A piezo stack pushes upward, and this part must turn that push into a lift of the crosshead below it. Datum: crosshead top, z = 0, on the stack's axis.

The crosshead is 10 mm wide in x and 27 long in y, with M2 threads at y ±11. Between lies a fixed bridge, 12 mm long in y, up to z = 17. The stack on it is 10 mm across and its domed tip ends at z = 59. An M4 x 0.25 screw, 6.5 mm long, bears on the tip; it is set to a micrometre or two, then locked without shifting along its axis.

Load is 64 N; the stack's whole stroke is only 28 µm. From 15 to 50 °C, bridge and stack together grow about 0.33 µm per K between z = 0 and 59, and this part must follow. Above z = 23 keep inside y = +9.5, and stay below z = 65. Dry air. We build 4,000 a year.

Growth of 0.33 µm per K over 59 mm is 5.6 x 10⁻⁶ per K, which is Kovar. Stainless steel would grow about 24 µm more over 35 K, nearly the whole stroke.

A tall arch wastes most of a costly bar, so it is investment cast with one section along x. Then the soles are ground and the holes drilled and tapped. The window is 13 mm wide, leaving 1.5 mm round the stack and 0.5 mm to the bridge. The legs are 2 x 8 mm; 64 N over both is 2 MPa, so they stretch less than 1 µm. The top bar is 5 mm deep and ends at z = 64.5. Feet 2.5 mm thick reach out to 27 mm and take the M2 screws.

A 0.5 mm slit runs lengthwise through the bar and 12 mm down, into the legs, so the halves can bend. An M2 pinch screw at y = −4.5 closes it across the fine thread, square to the screw's axis.

The model, in FreeCAD:

```python
"""Yoke."""

import FreeCAD as App
import Part
from FreeCAD import Vector

CLEAR = {2: 2.2, 2.5: 2.7, 3: 3.4, 4: 4.5}
CROSS_L = 27
YOKE_T, YOKE_GAP, YOKE_LEG, YOKE_H, YOKE_BAR, YOKE_FOOT, YOKE_SCREW_Y = 8, 13, 2, 64.5, 5, 2.5, 11
YOKE_R, YOKE_ROOT_R, SLIT_W, SLIT_H, PINCH_Y = 1, 0.25, 0.5, 12, -4.5
PINCH_Z = YOKE_H - YOKE_BAR / 2
YOKE_HOLES = [(0, YOKE_SCREW_Y), (0, -YOKE_SCREW_Y)]


def yoke_arch():
    """The yoke as cast."""
    inner = YOKE_GAP / 2
    outer = inner + YOKE_LEG
    foot = CROSS_L / 2
    half = [
        (inner, YOKE_H - YOKE_BAR),
        (inner, 0),
        (foot, 0),
        (foot, YOKE_FOOT),
        (outer, YOKE_FOOT),
        (outer, YOKE_H),
    ]
    outline = half + [(-y, z) for y, z in reversed(half)]
    points = [Vector(-YOKE_T / 2, y, z) for y, z in outline]
    arch = Part.Face(Part.makePolygon(points + points[:1])).extrude(Vector(YOKE_T, 0, 0))

    # the edges across the thickness have their middle at x = 0
    corners = [e for e in arch.Edges
               if abs(e.CenterOfMass.x) < 0.01 and e.CenterOfMass.z > YOKE_H - YOKE_BAR - 0.01]
    arch = arch.makeFillet(YOKE_R, corners)
    roots = [e for e in arch.Edges
             if abs(e.CenterOfMass.x) < 0.01
             and abs(e.CenterOfMass.z - YOKE_FOOT) < 0.01
             and abs(abs(e.CenterOfMass.y) - outer) < 0.01]
    return arch.makeFillet(YOKE_ROOT_R, roots)


cuts = [Part.makeCylinder(CLEAR[2] / 2, YOKE_H, Vector(x, y, 0)) for x, y in YOKE_HOLES]
cuts.append(Part.makeCylinder(4 / 2, YOKE_H))
# the slit top is pinched onto the adjusting screw's thread
cuts.append(Part.makeBox(SLIT_W, CROSS_L, SLIT_H, Vector(-SLIT_W / 2, -CROSS_L / 2, YOKE_H - SLIT_H)))
pinch = Vector(0, PINCH_Y, PINCH_Z)
cuts.append(Part.makeCylinder(CLEAR[2] / 2, YOKE_T / 2, pinch, Vector(1, 0, 0)))
cuts.append(Part.makeCylinder(2 / 2, YOKE_T / 2, pinch, Vector(-1, 0, 0)))

yoke = yoke_arch()
for tool in cuts:
    yoke = yoke.cut(tool)

result = yoke
Part.show(result)
```
